The bed backs a sanding belt and forms the arm between its two drums.

- Datum: middle of the drive drum; x right, y to the rear, z along the arm.
- Drums: 74 mm across, 153 mm long, at z = 0 and 494. The upper one moves back 11 mm and on 10 mm; its 8 mm axle ends pass through both sides.
- Belt: 150 mm wide, its front run at y = -37.
- Bracket: face at x = -86, four M8 screws at y = -23 and 26, z = 70 and 146.
- Dust hood: seats at x = 86, two M4 weld nuts (5 mm holes) at y = ±19, z = 52.
- Brace: 166 mm wide, welded between the sides from z = 165 to 424, its rear face at y = -6.5. It closes the channel to a box, and carries the lever and the upper drum's slide.
- Through the right side at y = 0: a 5 mm thick lever that must stop at z = 281 and 380, and a 5 mm arm at z = 439 to 449 that moves with the upper drum. No opening there may pass a finger.
- Push on the middle of the belt's run: 100 N, with less than 0.2 mm of local give.
- 3,000 a year.

A channel does both jobs: its web backs the belt and its sides carry the rest. It is laser-cut from 3 mm S235 and folded, 172 mm wide to suit bracket and hood. Even if the web only rested on its sides, a strip of it as wide as the 166 mm span would bend about 0.12 mm under 100 N.

The web runs from z = 44 to 465. It can't go on to 473: the drawn-back drum would reach 35.7 mm forward there, and the web's rear face is at 34 mm. Both ends are ground to 10 degree ramps, 8 mm long and 155 mm wide, so that a belt splice doesn't catch.

The sides run on to z = 519, with open slots 8.2 mm wide for the axle. They reach back to y = 38, level with the belt's return run.

On the right, lever and arm each get a slot only 7 mm wide. The ends of the lever's slot are its stops. Four 9 mm holes on the left take the bracket's screws.

The part in FreeCAD (millimetres):

```python
"""Bed. A channel whose web is the platen; its origin is in the middle of the drive drum."""

import FreeCAD as App
import Part
from FreeCAD import Vector
from math import cos, radians, sin, tan

SIDES = (-1, 1)
CLEAR = {4: 4.5, 5: 5.5, 6: 6.6, 8: 9}  # clearance holes, ISO 273
WELD_NUT_HOLE = {4: 5, 6: 7}
DRUM_D = 74
DRUM_L = 153
CENTRES = 494
BELT_X = 194  # the bed's middle from the machine's zero, from which BED_RIGHT and LEVER_PIVOT count x too
BED_W, BED_T, BED_BACK, BED_START, PLATEN_END, BED_END = 172, 3, 38, 44, 473, 519
BED_RIGHT = BELT_X + BED_W / 2
AXLE_SLOT, PLATEN_RELIEF = 12, 8  # how far each reaches back for the idler
RAMP_W, RAMP_L, RAMP_ANGLE = DRUM_L + 2, 8, 10  # both ends of the platen are ground to lead the belt on and off
RAMPS = ((BED_START, 1), (PLATEN_END - PLATEN_RELIEF, -1))  # z of each end, and the way its ramp rises
BED_SCREWS = [(y, z) for y in (-23, 26) for z in (70, 146)]
HOOD_SCREWS = [(s * 19, 52) for s in SIDES]
AXLE_END_D = 8
LEVER_PIVOT = (220, 365)
LEVER_ANGLE = -58
LEVER_SWING = 65
LEVER_W = 16
TAKE_UP = 10  # how far the upper drum can go on past its place, for a belt 20 too long
GRIP_ANGLE = -10
LEVER_KNEE = 87
YOKE_TOP = 452
YOKE_SLOT = (-TAKE_UP, 12)
SLOT_PLAY = 0.2
TRACK_Z = YOKE_TOP - 3
BED_SLOT = 7
TRACK_T = 10

X, Y, Z = Vector(1, 0, 0), Vector(0, 1, 0), Vector(0, 0, 1)


def polar(r, angle, centre=(0, 0)):
    return (centre[0] + r * cos(radians(angle)), centre[1] + r * sin(radians(angle)))


def block(x0, x1, y0, y1, z0, z1):
    """A box between two x, two y and two z."""
    return Part.makeBox(x1 - x0, y1 - y0, z1 - z0, Vector(x0, y0, z0))


def rounded(box, r, axis):
    """The box with its four edges along this axis rounded."""
    return box.makeFillet(r, [e for e in box.Edges if e.tangentAt(e.FirstParameter).cross(axis).Length < 1e-6])


def plain_bed():
    """The bed as it is cut and folded."""
    half, face = BED_W / 2, -DRUM_D / 2
    heel, reach, lifted = face + 2 * BED_T, BED_RIGHT - LEVER_PIVOT[0], radians(LEVER_ANGLE + LEVER_SWING)
    knee, closed = polar(LEVER_KNEE, LEVER_ANGLE, LEVER_PIVOT), radians(GRIP_ANGLE)
    low = knee[1] + (BED_RIGHT - knee[0]) * tan(closed) - LEVER_W / 2 / cos(closed)
    high = LEVER_PIVOT[1] + reach * tan(lifted) + LEVER_W / 2 / cos(lifted)

    # a tube, bent to an inside radius of its thickness; the outline of the sides cuts its back open
    back = BED_BACK + 4 * BED_T
    outside = rounded(block(-half, half, face, back, BED_START, BED_END), 2 * BED_T, Z)
    inside = rounded(block(-half + BED_T, half - BED_T, face + BED_T, back - BED_T, BED_START, BED_END), BED_T, Z)
    bed = outside.cut(inside)

    # both sides run on past the platen, rounded and slotted for the idler's axle
    nose = (BED_BACK - heel) / 2
    arc = Part.Arc(
        Vector(-half, BED_BACK, BED_END - nose),
        Vector(-half, heel + nose, BED_END),
        Vector(-half, heel, BED_END - nose),
    ).toShape()
    lines = Part.makePolygon([
        Vector(-half, heel, BED_END - nose),
        Vector(-half, heel, PLATEN_END),
        Vector(-half, face, PLATEN_END),
        Vector(-half, face, 0),
        Vector(-half, BED_BACK, 0),
        Vector(-half, BED_BACK, BED_END - nose),
    ])
    side = Part.Face(Part.Wire([arc] + lines.Edges))
    bed = bed.common(side.extrude(X * BED_W))
    axle_r, axle_z = (AXLE_END_D + SLOT_PLAY) / 2, CENTRES - AXLE_SLOT
    cuts = [
        block(-half, half, -axle_r, axle_r, axle_z, BED_END + 1),
        Part.makeCylinder(axle_r, BED_W, Vector(-half, 0, axle_z), X),
    ]

    # the platen is cut back under the belt, where the idler retracts
    relief = block(-RAMP_W / 2, RAMP_W / 2, face, face + BED_T, PLATEN_END - PLATEN_RELIEF, BED_END)
    cuts.append(rounded(relief, 1, Y))

    for y, z in BED_SCREWS:
        cuts.append(Part.makeCylinder(CLEAR[8] / 2, BED_T, Vector(-half, y, z), X))
    for y, z in HOOD_SCREWS:
        cuts.append(Part.makeCylinder(WELD_NUT_HOLE[4] / 2, BED_T, Vector(half - BED_T, y, z), X))

    # slots for the tension lever, which stops at both ends of its own, and for the arm that moves with the upper drum
    cuts.append(block(half - BED_T, half, -BED_SLOT / 2, BED_SLOT / 2, low, high))
    track = block(half - BED_T, half, -BED_SLOT / 2, BED_SLOT / 2,
                  TRACK_Z - TRACK_T - YOKE_SLOT[1] - 1, TRACK_Z + TAKE_UP + 1)
    cuts.append(rounded(track, 1, X))
    return bed.cut(cuts).removeSplitter()


face = -DRUM_D / 2
bed = plain_bed()
for z, way in RAMPS:
    ramp = Part.Face(Part.makePolygon([
        Vector(-RAMP_W / 2, face, z + way * RAMP_L),
        Vector(-RAMP_W / 2, face, z - way),
        Vector(-RAMP_W / 2, face + (RAMP_L + 1) * tan(radians(RAMP_ANGLE)), z - way),
        Vector(-RAMP_W / 2, face, z + way * RAMP_L),
    ]))
    bed = bed.cut(ramp.extrude(X * RAMP_W))

result = bed.removeSplitter()
Part.show(result)
```
